Needed: the driven gear of a toy quadcopter's rotor, 400,000 a year, running dry in outdoor dust.

Datum: rotor axis and the lower face of a bronze bush (flange 5 mm across); depths downward.
- Pinion: nylon (PA6), 11 teeth, module 0.3, 20°, profile shift +0.25, axis 13.95 mm away, teeth from depth 0.2 to 3.6. Reduction about 7.5:1.
- Shaft: knurl 2.14 ± 0.025 mm across its crests and 3.5 mm long, above a 3.2 mm head. The head's upper face is at depth 4.2 at rest and 3.8 in flight.
- In flight the gear bears on the bush with 0.42 N; at rest it hangs 0.4 mm lower.
- Torque 5 mN·m, peak 7, at 4,600 rpm.
- Free radius 12.7 mm from depth 0.2 down; a floor lies at depth 4.2, with a hole 4.9 mm across on the axis.
- It is pressed on its shaft first, then slid up into mesh from below, by hand.
- Mass counts.

The gear is moulded in acetal, which runs dry on nylon or bronze.

Axes 13.95 mm apart take 2 × 13.95 / 0.3 = 93 teeth in all, so this gear has 82, and the reduction is 7.45:1. A shift of −0.25 answers the pinion's +0.25, so that distance stays standard. The tips are 25.0 mm across, inside the free radius.

Peak torque puts 7 / 12.3 = 0.57 N on the teeth, so a face of 1.8 mm is enough. It starts 0.5 mm below the hub's face and stays within the pinion's length both in flight and at rest. The teeth's upper ends are chamfered, because they enter the mesh first.

The hub is 3.8 mm long, which fills the space from head to bush in flight. Its bore of 2.05 ± 0.035 mm is always 0.03 to 0.15 mm tight on the knurl, with a lead-in at the lower end.

To save mass, the web is 0.8 mm thick and has six 5.9 mm holes.

The model, in build123d:

```python
"""Main gear."""

import functools
import math
from build123d import *

DRAFT = 1
MODULE = 0.3
GEAR_TEETH = 82
SHIFT = 0.25
BACKLASH = 0.1
KNURL_D = 2.14
GEAR_DROP = 0.5
GEAR_FACE = 1.8
GEAR_HUB_D = 4.2
GEAR_HUB_L = 3.8
BITE = 0.09
LEAD_IN = 0.3


def lean(height, angle=DRAFT):
    return abs(height) * math.tan(math.radians(angle))


def polar(r, angle):
    return r * math.cos(math.radians(angle)), r * math.sin(math.radians(angle))


def post(at, z0, z1, d, draft=DRAFT):
    """A round post or hole, d across at z0, that narrows toward z1."""
    base = Plane((*at, z0), z_dir=(0, 0, z1 - z0))
    if not draft:
        return Solid.make_cylinder(d / 2, abs(z1 - z0), base)
    return Solid.make_cone(d / 2, d / 2 - lean(z1 - z0, draft), abs(z1 - z0), base)


def funnel(at, z, d, way=1, size=LEAD_IN):
    """The lead-in of a hole of d whose mouth, at z, looks up (1) or down (-1)."""
    return Solid.make_cone(d / 2 - 0.1, d / 2 + size + 0.1, size + 0.2, Plane((*at, z - way * (size + 0.1)), z_dir=(0, 0, way)))


def spur_outline(teeth, shift):
    """Involute teeth of 20 degrees, the first on +x."""
    pitch, alpha = MODULE * teeth / 2, math.radians(20)
    base, tip, root = pitch * math.cos(alpha), pitch + MODULE * (0.9 + shift), pitch - MODULE * (1.25 - shift)
    involute = lambda a: math.tan(a) - a
    thick = MODULE * (math.pi / 2 + 2 * shift * math.tan(alpha)) - BACKLASH / 2
    half = lambda r: math.degrees(thick / (2 * pitch) + involute(alpha) - involute(math.acos(min(base / r, 1))))
    start, edges = max(root, base), []
    for k in range(teeth):
        at = lambda r, way, k=k: polar(r, 360 * k / teeth + way * half(r))
        for way in (-1, 1):
            edges.append(Edge.make_three_point_arc(at(start, way), at((start + tip) / 2, way), at(tip, way)))
        edges.append(Edge.make_line(at(tip, -1), at(tip, 1)))
        gap = at(start, 1), polar(root, 360 * (k + 0.5) / teeth), at(start, -1, k + 1)
        edges.append(Edge.make_three_point_arc(*gap) if root < base else Edge.make_line(gap[0], gap[2]))
    return Face(Wire(edges))


@functools.cache
def make_main_gear():
    """z = 0 is the hub's face, which bears on the lower bush."""
    rim = MODULE * (GEAR_TEETH / 2 - 1.25 - SHIFT) - 0.9
    with BuildPart() as part:
        with BuildSketch(Plane.XY.offset(-GEAR_DROP - GEAR_FACE)):
            add(spur_outline(GEAR_TEETH, -SHIFT))
        extrude(amount=GEAR_FACE)
        add([post((0, 0), -GEAR_DROP, -GEAR_DROP - (GEAR_FACE - 0.8) / 2, 2 * rim, 5), post((0, 0), -GEAR_DROP - GEAR_FACE, -GEAR_DROP - (GEAR_FACE + 0.8) / 2, 2 * rim, 5)], mode=Mode.SUBTRACT)
        with BuildSketch(Plane.XZ):  # the teeth are chamfered at the end that slides into mesh
            Polygon((rim + 0.9, -GEAR_DROP), (rim + 1.8, -GEAR_DROP), (rim + 1.8, -GEAR_DROP - 0.4), align=None)
        revolve(axis=Axis.Z, mode=Mode.SUBTRACT)
        add(post((0, 0), 0, -GEAR_HUB_L, GEAR_HUB_D, 0))
        with BuildSketch(Plane.XY.offset(-GEAR_HUB_L)):
            with PolarLocations(7.1, 6):
                Circle(2.95)
            Circle((KNURL_D - BITE) / 2)
        extrude(amount=GEAR_HUB_L, mode=Mode.SUBTRACT)
        add(funnel((0, 0), -GEAR_HUB_L, KNURL_D - BITE, -1), mode=Mode.SUBTRACT)
    return part.part


result = make_main_gear()
```
